An acetal impeller needs a core that joins it to the shaft of a coolant pump and can be taken off to clear chips. Take heights from the shaft's lower end, upward.

- **Shaft:** stainless, 9.96 mm across from 0 to 16 mm, with a flat 3.96 mm from the axis along all of it. A 13 mm shoulder follows, its edge chamfered 0.4 mm.
- **Shim:** 0.25 mm thick, under that shoulder. Fitters may use none, or up to three.
- **Screw:** M5 into the shaft's end, over a 15 mm washer. Allow 4 kN of clamp.
- **Impeller:** moulded round this part. Its boss is 19 mm across and 8.5 mm long, centred at 6.95 mm; its disc is 2.5 mm thick.

Torque reaches 1.7 N·m and thrust 100 N. The part runs in water-mix coolant at 0 to 60 °C. Volume is 12,000 a year.

The screw's clamp decides the material. On the shoulder's flat ring, from 5 to 6.1 mm radius, 4 kN gives 4,000/(π × (6.1² − 5²)) = 104 MPa. Acetal would yield and let the screw go slack, so a brass sleeve takes the whole clamp. C360 cuts freely from bar and does not rust.

The sleeve is 16.25 mm long. With one shim it stands 0.5 mm past the shaft's end, and with none still 0.25 mm, so the washer never rests on the shaft.

The bore is 10 mm with a flat 4 mm from the axis, 0.04 mm clear of the shaft on each measure, so the impeller slides off by hand. That flat carries the torque if the clamp slips.

At 14 mm outside, the brass wall is 2 mm and the acetal round it 2.5 mm, like the disc, so the moulding cools evenly. The outside is knurled on the lathe for the acetal to grip.

CAD program (OpenSCAD, mm):

```openscad
// Impeller hub. A knurled brass insert that takes the screw's clamp and the torque; z = 0 is the shaft's end.

$fn = 96;

SLEEVE_D = 14;  // the brass hub
FLAT_X = 4;  // the flat in its bore that drives it
SHIM_T = 0.25;
HUB_PROUD = 0.5;  // the hub ends below the shaft, so that the washer clamps it
IMPELLER_SEAT_D = 10;
IMPELLER_SEAT_L = 16;
CHAMFER = 0.3;

eps = 0.01;
hub_l = HUB_PROUD + IMPELLER_SEAT_L - SHIM_T;

module hub_bore() {
    difference() {
        circle(d = IMPELLER_SEAT_D);
        translate([FLAT_X, -IMPELLER_SEAT_D / 2])
            square(IMPELLER_SEAT_D);
    }
}

module hub_body() {
    r = SLEEVE_D / 2;
    rotate_extrude()
        polygon([
            [0, 0],
            [r - CHAMFER, 0],
            [r, CHAMFER],
            [r, hub_l - CHAMFER],
            [r - CHAMFER, hub_l],
            [0, hub_l]
        ]);
}

translate([0, 0, -HUB_PROUD])
    difference() {
        hub_body();
        translate([0, 0, -eps])
            linear_extrude(height = hub_l + 2 * eps)
                hub_bore();
    }
```
